At x = 545 mm from the centreline, each wing of a survey drone has a rib that keeps two ABS skins, 0.88 mm thick, in shape and passes about 12 N of lift to the spar at 3 g. The section there has 4 % camber and 13 % thickness between a leading edge at y = 410.5, z = 275.7 and a trailing edge at y = 689, z = 260, measured from nose and ground; a 5 mm tube lies inside the leading edge, a 14 mm carbon spar that must be free to slide crosses at y = 500, z = 285, and a rear web's front face stands at y = 631.3. Five strips, 1.5 mm thick and 6 deep, run along the top skin at 17, 30, 46, 58 and 70 % of the chord. With one in each wing, 400 are made a year.

Twelve newtons is little, so weight and fit decide. The rib is laser-cut from 1.5 mm ABS sheet, the skins' own material, and the same flat piece serves left and right.

Its edge lies 1.05 mm under the wing's outside, which leaves 0.17 for adhesive. The outline is taken at the outboard face, the smaller one, so it goes in although the wing tapers.

The nose is cut back 6.4 mm to clear the leading-edge tube, and the tail ends 0.15 mm short of the rear web. The spar's hole is 14.3 mm and stays unbonded: skins and carbon spar grow differently, and the rib must move along it.

Five notches let the strips pass unbroken. Round lightening holes take out the rest, with at least 3 mm left between them and every edge, notch and bore.

The part in FreeCAD (millimetres):

```python
"""Rib 4."""

import math
import FreeCAD as App
import Part
from FreeCAD import Vector

ROOT_X = 120
WING = [  # station x, y of the leading and trailing edge, their z, thickness in % of the chord
    (ROOT_X, 370, 689, 278, 260, 13), (990, 453, 689, 273.3, 260, 13)]
WING_CAMBER = 4  # % of the chord, NACA 4413
WING_WALL = 0.88
WING_FIT = WING_WALL + 0.17  # ribs and fittings lie so far under the outside
EDGE_T = 1.0  # trailing edges
BOND = 0.3
SPAR_Y, SPAR_Z, SPAR_D = 500, 285, 14
RIBS, CUT_RIB_T = (244, 390, 450, 545, 620, 696, 768, 836, 911), 1.5  # inboard faces
RIB_WEB, RIB_NOSE = 3, 6.4  # what is left round its holes, and how far its nose is cut back
STRINGER, STRINGER_X = (1.5, 6), 334  # they keep the top skin from buckling: thickness and depth, inboard end
STRINGERS = [(0.17, 510), (0.46, 510), (0.58, 510), (0.7, 510), (0.3, 216)]  # part of the chord, length
AILERON_HINGE = (640, 268.5)
AILERON_NOSE = 6.4
COVE_GAP = 0.8
COVE_Y = AILERON_HINGE[0] - AILERON_NOSE - COVE_GAP
PRINTED_PLAY = 0.3  # of what turns or slides in a bore, here in the ribs' laser-cut holes


def between(rows, at):
    """The row at a station, on straight lines from the first row to the last."""
    first, last = rows[0], rows[-1]
    t = (at - first[0]) / (last[0] - first[0])
    return [a + t * (b - a) for a, b in zip(first, last)]


def foil(u, side, chord, thick, camber):
    """Height of a four-digit NACA section over its chord line, u of the way back."""
    half = 5 * (0.2969 * math.sqrt(u) - 0.126 * u - 0.3516 * u ** 2 + 0.2843 * u ** 3 - 0.1036 * u ** 4)
    arch = (0.8 * u - u * u) / 0.16 if u < 0.4 else (0.2 + 0.8 * u - u * u) / 0.36
    return chord * (camber * arch + side * thick * half) / 100 + side * u * EDGE_T / 2


def wing_z(x, y, side):
    """Height of the wing's upper (side 1) or lower (-1) skin."""
    _, front, back, z_front, z_back, thick = between(WING, x)
    u = (y - front) / (back - front)
    return z_front + u * (z_back - z_front) + foil(u, side, back - front, thick, WING_CAMBER)


def arcs(points):
    """Arcs through an odd number of points, three at a time."""
    return [Part.Arc(*points[k:k + 3]).toShape() for k in range(0, len(points) - 1, 2)]


def inside_z(x, y, side):
    """Height of what is bonded to the upper (side 1) or lower (-1) skin."""
    return wing_z(x, y, side) - side * WING_FIT * math.hypot(1, 5 * (wing_z(x, y + 0.1, side) - wing_z(x, y - 0.1, side)))


def chord_y(x, u):
    _, front, back, *_ = between(WING, x)
    return front + u * (back - front)


def stringer_at(u, x):
    """A point on its top edge, and the direction down into the wing."""
    top = lambda x, u: Vector(x, chord_y(x, u), inside_z(x, chord_y(x, u), 1))
    along = top(x + 100, u) - top(x, u)
    down = (top(x, u + 0.005) - top(x, u - 0.005)).cross(along)
    down.normalize()
    return top(x, u), down


def lightening_holes(x, back, keep):
    """y, z and diameter of a rib's round holes, which keep clear of these circles."""
    pitch, holes = chord_y(x, 0.1) - chord_y(x, 0), []
    for y in (chord_y(x, k / 10 + 0.02) for k in range(1, 9)):
        top, low = inside_z(x, y, 1), inside_z(x, y, -1)
        z = (top + low) / 2
        d = min(0.96 * (top - low), pitch + RIB_WEB, 2 * (back - y), *(2 * math.dist((y, z), at) - size for *at, size in keep)) - 2 * RIB_WEB
        if d > 6:
            holes.append((y, z, math.floor(d)))
    return holes


def make_rib(k):
    """Drawn flat: x aft, y up. The same rib serves both wings; those ahead of the aileron end on the rear spar."""
    x, thick = RIBS[k - 1], CUT_RIB_T
    front = chord_y(x + thick, 0) + RIB_NOSE
    back = COVE_Y - CUT_RIB_T - BOND / 2
    stations = [front + (back - front) * (i / 12) ** 2 for i in range(13)]
    top, low = ([Vector(y, inside_z(x + thick, y, side), 0) for y in stations] for side in (1, -1))
    notches = [stringer_at(u, x + thick / 2) for u, length in STRINGERS if STRINGER_X < x < STRINGER_X + length]
    bores = [(SPAR_Y, SPAR_Z, SPAR_D + PRINTED_PLAY)]
    feet = [origin + down * STRINGER[1] for origin, down in notches]
    keep = bores + [(foot.y, foot.z, 3) for foot in feet]

    outline = Part.Wire([*arcs(top), Part.makeLine(top[-1], low[-1]), *arcs(low[::-1]), Part.makeLine(low[0], top[0])])
    rib = Part.Face(outline).extrude(Vector(0, 0, thick))

    cuts = [Part.makeCylinder(d / 2, thick, Vector(y, z, 0)) for y, z, d in bores + lightening_holes(x, back, keep)]
    depth, width = 2 * STRINGER[1] + BOND, STRINGER[0] + 1.5 * BOND
    for origin, down in notches:
        notch = Part.makeBox(depth, width, thick, Vector(origin.y - depth / 2, origin.z - width / 2, 0))
        notch.rotate(Vector(origin.y, origin.z, 0), Vector(0, 0, 1), math.degrees(math.atan2(down.z, down.y)))
        cuts.append(notch)
    return rib.cut(cuts)


result = make_rib(4)
Part.show(result)
```
